- Keeps loose leads off a spinning nut at the back of a motor. Datum: the resolver's rear face, z rearward, in mm.
- Resolver body: fixed, 34 across, with a groove 0.5 deep from z -9.5 to -7.5 all round.
- Its lead outlet stands out on one side, 11 wide, beginning at radius 17 and ending at z -3. The plug on it lies outside radius 19 and ends at z 4.
- Clamp screws hold the resolver; their heads lie outside radius 18.9 and below z -9.7.
- Nut: 15 across its corners, to z 6.8. The shaft's 8 mm tail runs on to z 9. Both turn at 4050 rpm.
- Room behind is free to z 42, apart from the leads.
- It comes off and goes back by hand when the resolver is serviced, without tools.
- Around 110 °C, dry. One per motor, 8,000 a year.

The guard must snap on and off by hand, so it needs a tough, springy plastic. PA6 suits that, but the temperature calls for a heat-stabilised grade: plain PA6 turns brittle in long service at 110 °C, and its fingers would break. One moulding does the whole job.

It is a closed dome, 12.5 mm high. Its inside clears the shaft's tail by 2.2 mm and the nut's corners by more than 4 mm. The sloping side lets leads slide off.

Three fingers, about 5 mm wide, 1.1 mm thick and 9.5 mm long, reach along the body, with one opposite the outlet so that all three miss it. Their beads stand 0.3 mm into the groove. Snapping over the body bends a finger by that much, a strain of about 1.5 × 1.1 × 0.3 / 8² = 0.8%, which PA6 bears repeatedly. Ramps on both sides of the bead let it release with a straight pull.

A tab 12 mm wide and 8 mm high on top gives the fingers something to grip.

CAD program (CadQuery, mm):

```python
"""Resolver guard. z = 0 is the rim that rests on the resolver; the fingers' beads snap into the resolver's groove."""

import math
import cadquery as cq

SHORT_DRAFT = 3
RESOLVER_L = 16
RESOLVER_BODY_D = 34
RESOLVER_GROOVE_Z, RESOLVER_GROOVE_W = 6.5, 2
GUARD_WALL, GUARD_H, GUARD_TOP_D, GUARD_TAB = 1.3, 12.5, 22, (12, 1.5, 8)
FINGERS, FINGER_W, FINGER_T, FINGER_L, GUARD_BEAD = 3, 5, 1.1, 9.5, 0.3  # ramps of 25 and 30 degrees: about 8 N on and 9 N off


def slope(angle):
    return math.tan(math.radians(angle))


def facing_front(z):
    """A plane at z whose normal points to -z, from the rim toward the fingers' tips; x is mirrored, y stays up."""
    return cq.Plane(origin=(0, 0, z), xDir=(-1, 0, 0), normal=(0, 0, -1))


def revolved(*points):
    """A solid of revolution about z from (radius, z) corners."""
    return cq.Workplane("XZ").polyline(points).close().revolve(360, (0, 0, 0), (0, 1, 0))


def finger_strips():
    """The three strips under the guard's rim in which its fingers lie."""
    return (
        cq.Workplane(facing_front(0))
        .polarArray(RESOLVER_BODY_D / 2, 0, 360, FINGERS)
        .rect(6, FINGER_W + FINGER_L * slope(SHORT_DRAFT))
        .extrude(FINGER_L, taper=SHORT_DRAFT)
    )


body, top, bead = RESOLVER_BODY_D / 2, GUARD_TOP_D / 2, RESOLVER_GROOVE_Z + RESOLVER_GROOVE_W - RESOLVER_L
root, tip, crest = body + 0.05, body + 0.05 + FINGER_L * slope(1), bead - GUARD_BEAD / slope(30)

fingers = revolved(
    (root, 0), (root + FINGER_T, 0), (tip + FINGER_T, -FINGER_L), (tip, -FINGER_L),
    (body - GUARD_BEAD, crest - 0.35), (body - GUARD_BEAD, crest), (body + 0.18, bead + 0.18 / slope(30)),
).intersect(finger_strips())

cover = revolved(
    (0, GUARD_H), (top, GUARD_H), (root + FINGER_T - 0.02, 1), (root + FINGER_T, 0),
    (body - 1, 0), (top - 0.8, GUARD_H - GUARD_WALL), (0, GUARD_H - GUARD_WALL),
)

tab = (
    cq.Workplane("XY", origin=(0, 0, GUARD_H))
    .slot2D(*GUARD_TAB[:2])
    .extrude(GUARD_TAB[2], taper=1)
)

result = cover.union(fingers).union(tab)
```
